A round service opening, 200 mm across, in the top of a painted cast beam needs a lid. Round it is a machined seat, 229 mm in diameter and 4.5 mm below the beam's highest line, with six M4 tapped holes on a 214 mm circle. Balance weights swing past about 34 mm above the beam, so the lid must not stand up as an obstacle.

The lid also carries a small circuit board on its underside, 100 × 64 mm. The board hangs on four press-in spacers with 4.2 mm shanks, on a rectangle of 90 × 54 mm. A technician lifts the lid off by hand with the board attached. Load: the board, and now and then a tool laid on top. Indoors, dust but no water. We make 20 a year, and it is in plain view.

A flat disc does this job, laser-cut from 3 mm aluminium sheet without a die. At 228 mm it drops into the 229 mm seat with an even seam of 0.5 mm. Its top lies 1.5 mm under the beam's highest line, out of the way of the weights.

Six countersunk M4 screws keep the heads flush. The countersinks are 9 mm wide and 2.2 mm deep, so the sheet still has a straight land under them. On the 214 mm circle they stay between the 200 mm opening and the rim.

The four holes for the board's spacers are reamed to 4.2 mm, because the spacers hold by their press fit alone. The disc is tumbled to take off the sharp edges, since people lift it by hand, and then painted to match the beam, with its tapped and reamed holes plugged.

A plain disc would give a hand nothing to hold: it lies sunk in its seat, and no finger gets into a seam of 0.5 mm. So the lid has two M4 tapped holes through the sheet, on the 214 mm circle, opposite each other and midway between screws, where the seat closes them from below against dust. Two of the lid's own screws, turned into them, serve as handles. The screws are 12 mm long, so 9 mm of each stands out above the 3 mm sheet for the fingers.

The part in build123d (millimetres):

```python
"""Beam cover."""

import math
from typing import NamedTuple
from build123d import *

CLEARANCE = {3: 3.4, 4: 4.5, 5: 5.5, 6: 6.6, 8: 9, 10: 11, 12: 13.5}
SUNK_HEAD = 2.24  # ISO 10642, times the thread
EDGE = 0.5
IN_FACE = (Align.CENTER, Align.CENTER, Align.MAX)


class Holes(NamedTuple):
    """Equal holes in one face, whose z points out of the metal."""
    face: Plane
    spots: list
    d: float
    depth: float
    kind: str = "drilled"  # or tapped, reamed
    through: bool = True
    pitch: float = 0
    head: float = 0  # width of a counterbore or countersink
    sunk: float = 0  # depth of a counterbore
    lead: float = 0  # chamfer of a counterbore's mouth


def countersunk(face, spots, m, depth):
    return Holes(face, spots, CLEARANCE[m], depth, head=SUNK_HEAD * m)


def polar(r, angle):
    return r * math.cos(math.radians(angle)), r * math.sin(math.radians(angle))


def ring(count, circle, start=0):
    return [polar(circle / 2, start + k * 360 / count) for k in range(count)]


def grid(across, along, x=0, y=0):
    return [(x + i * across / 2, y + j * along / 2) for i, j in ((-1, -1), (1, -1), (1, 1), (-1, 1))]


def above(z):
    return Plane.XY.offset(z)


def pilot_depth(holes):
    """How deep the drill goes at full width: three pitches past a blind thread."""
    return holes.depth + (0 if holes.through else 3 * holes.pitch)


def pilot_width(holes):
    return round((holes.d - {"tapped": holes.pitch, "reamed": 0.2, "drilled": 0}[holes.kind]) * 20 + 0.01) / 20


def drill_point(d, angle=118):
    return d / 2 / math.tan(math.radians(angle / 2))


def drill(*patterns):
    """Cuts hole patterns in the part that is being built."""
    for holes in patterns:
        with Locations(holes.face), Locations(*holes.spots):
            Cylinder(holes.d / 2, holes.depth, align=IN_FACE, mode=Mode.SUBTRACT)
            if pilot_depth(holes) > holes.depth:
                Cylinder(pilot_width(holes) / 2, pilot_depth(holes), align=IN_FACE, mode=Mode.SUBTRACT)
            if not holes.through:
                with Locations((0, 0, -pilot_depth(holes))):
                    Cone(0, pilot_width(holes) / 2, drill_point(pilot_width(holes)), align=IN_FACE, mode=Mode.SUBTRACT)
            if holes.sunk:
                Cylinder(holes.head / 2, holes.sunk, align=IN_FACE, mode=Mode.SUBTRACT)
            elif holes.head:
                Cone(holes.d / 2, holes.head / 2, (holes.head - holes.d) / 2, align=IN_FACE, mode=Mode.SUBTRACT)
            if holes.lead:
                Cone(holes.head / 2, holes.head / 2 + holes.lead, holes.lead, align=IN_FACE, mode=Mode.SUBTRACT)


def end_face(piece, side, axis=Axis.Z):
    """A piece's outermost face along an axis: side is 1 or -1."""
    return piece.faces().sort_by(axis)[-1 if side > 0 else 0]


BOARD_L = 100
BOARD_W = 64
BOARD_SCREWS = grid(BOARD_L - 10, BOARD_W - 10)
SHEET = 3
BEAM_COVER_D = 228
BEAM_COVER_BOLTS = ring(6, 214)
BEAM_COVER_GRIPS = ring(2, 214, 30)  # midway between screws, two of which are turned in here as handles
BEAM_COVER_HOLES = [countersunk(above(SHEET), BEAM_COVER_BOLTS, 4, SHEET), Holes(above(SHEET), BOARD_SCREWS, 4.2, SHEET, "reamed"),
                    Holes(above(SHEET), BEAM_COVER_GRIPS, 4, SHEET, "tapped", pitch=0.7)]
d = BEAM_COVER_D
thickness = SHEET
hole = 0
patterns = BEAM_COVER_HOLES
open_side = 0

with BuildPart() as plate:
    with BuildSketch():
        Circle(d / 2)
        if hole:
            Circle(hole / 2, mode=Mode.SUBTRACT)
    extrude(amount=thickness)
    if open_side:
        chamfer(end_face(plate, open_side).outer_wire().edges(), EDGE)
    drill(*patterns)

result = plate.part
```
